Carrier for a cabinet's electrics, about 10 kg. It must come out through the front for repair.

Datum: cabinet's middle, shelf's top; y to the rear. The shelf's front lip has its face at y = −302, with M4 threads at x = ±200, 14 below the top. The doorway is 474 wide.

Units, width × depth at x, y:

- breakers 216 × 75 at −105, −235
- contact block 22.5 × 100 at 20, −225
- relay 45 × 100 at 60, −225
- contactor 45 × 80 at 130, −225
- controller 150 × 110 at −135, −80
- supplies 100 × 110 at 2, −80 and 159 × 97 at 142, −80
- servo drives 70 × 170 at −175, 95 and −85, 95
- valve 60 × 60 at 30, 120
- filter 90 × 150 at 140, 90
- earth bar 28 × 150 at 208, 95

Each has two M4 × 6 screws through 2.5 mm ears at opposite corners (+,+ and −,−), 14 in from the side and 7 beyond the end. The tray itself takes a welded M6 earth stud on top, at 205, −200, for its own wire to the earth bar. 100 a year.

With the units on a plate of their own, the electrics can be wired on the bench and slid in whole. The doorway is 474 mm wide, so I make the tray 460, with 7 mm free on each side.

The units are screwed from above, because nobody can hold nuts under a tray that lies on a shelf. That sets the thickness. The M4 × 6 screws reach 3.5 mm below the ears, so 4 mm plate gives them thread and keeps their ends off the shelf. There are 24 threads, two for each of the 12 units.

The outline and all holes are laser-cut in S235, then one bend turns the front edge down by 25 mm, with a 4 mm inside radius. This lip hangs in front of the shelf's own and stops the tray at the right depth. Two screws through it hold everything, and they are the first thing one sees with the door open. The plate ends at y = 205, just behind the last ears, and leaves the rear free for cables.

The M6 earth stud is a bought part, so the model doesn't show it. It is welded on top after bending, at x = 205, y = −200, in the free corner beside the contactor. It must not be left out: a loose 230 V wire could make the tray live, and the stud's wire to the earth bar lets the breaker trip.

The model, in OpenSCAD:

```openscad
// Electrics tray.

$fn = 96;
eps = 0.01;

CLEAR_M4 = 4.5;

CAB_T = 2;
SHELF_Y = 300;
SHELF_LIP = 25;
SHELF_FRONT = -SHELF_Y - CAB_T;
TRAY_X = 230;
TRAY_BACK = 205;
TRAY_T = 4;
SHELF_SPOTS = [for (x = [-200, 200]) [x, SHELF_FRONT, -14]];

// name, size, spots
ELECTRICS = [
    ["Breaker board", [216, 75, 90], [[-105, -235]]],
    ["Safety relay", [45, 100, 100], [[60, -225]]],
    ["Drive contactor", [45, 80, 85], [[130, -225]]],
    ["Process controller", [150, 110, 45], [[-135, -80]]],
    ["Head supply", [100, 110, 38], [[2, -80]]],
    ["Control supply", [159, 97, 30], [[142, -80]]],
    ["Servo drive", [70, 170, 140], [[-175, 95], [-85, 95]]],
    ["Gas valve", [60, 60, 70], [[30, 120]]],
    ["Mains filter", [90, 150, 70], [[140, 90]]],
    ["Contact block", [22.5, 100, 100], [[20, -225]]],
    ["Earth bar", [28, 150, 20], [[208, 95]]]
];

// Where a unit on the tray is screwed down from above.
function ears(size) =
    [for (side = [-1, 1]) [side * (size[0] / 2 - 14), side * (size[1] / 2 + 7), 0]];

function arc(centre, r, from, to, steps = $fn / 4) =
    [for (i = [0:steps])
        let (a = from + (to - from) * i / steps)
        centre + r * [cos(a), sin(a)]];

module bore(d, depth) {
    translate([0, 0, -depth - eps])
        cylinder(d = d, h = depth + 2 * eps);
}

// Section of the bent sheet: r is the inside radius.
module folded(t, r) {
    bend = [SHELF_FRONT + r, -r];
    polygon(concat(
        [[SHELF_FRONT - t, -SHELF_LIP]],
        arc(bend, r + t, 180, 90),
        [[TRAY_BACK, t], [TRAY_BACK, 0]],
        arc(bend, r, 90, 180),
        [[SHELF_FRONT, -SHELF_LIP]]
    ));
}

module tray() {
    difference() {
        rotate([90, 0, 90])
            linear_extrude(height = 2 * TRAY_X, center = true)
                folded(TRAY_T, 2 * CAB_T);

        for (spot = SHELF_SPOTS)
            translate(spot)
                rotate([90, 0, 0])
                    translate([0, 0, TRAY_T])
                        bore(CLEAR_M4, TRAY_T);

        for (unit = ELECTRICS, at = unit[2], ear = ears(unit[1]))
            translate([at[0], at[1], TRAY_T] + ear)
                bore(4, TRAY_T);
    }
}

tray();
```
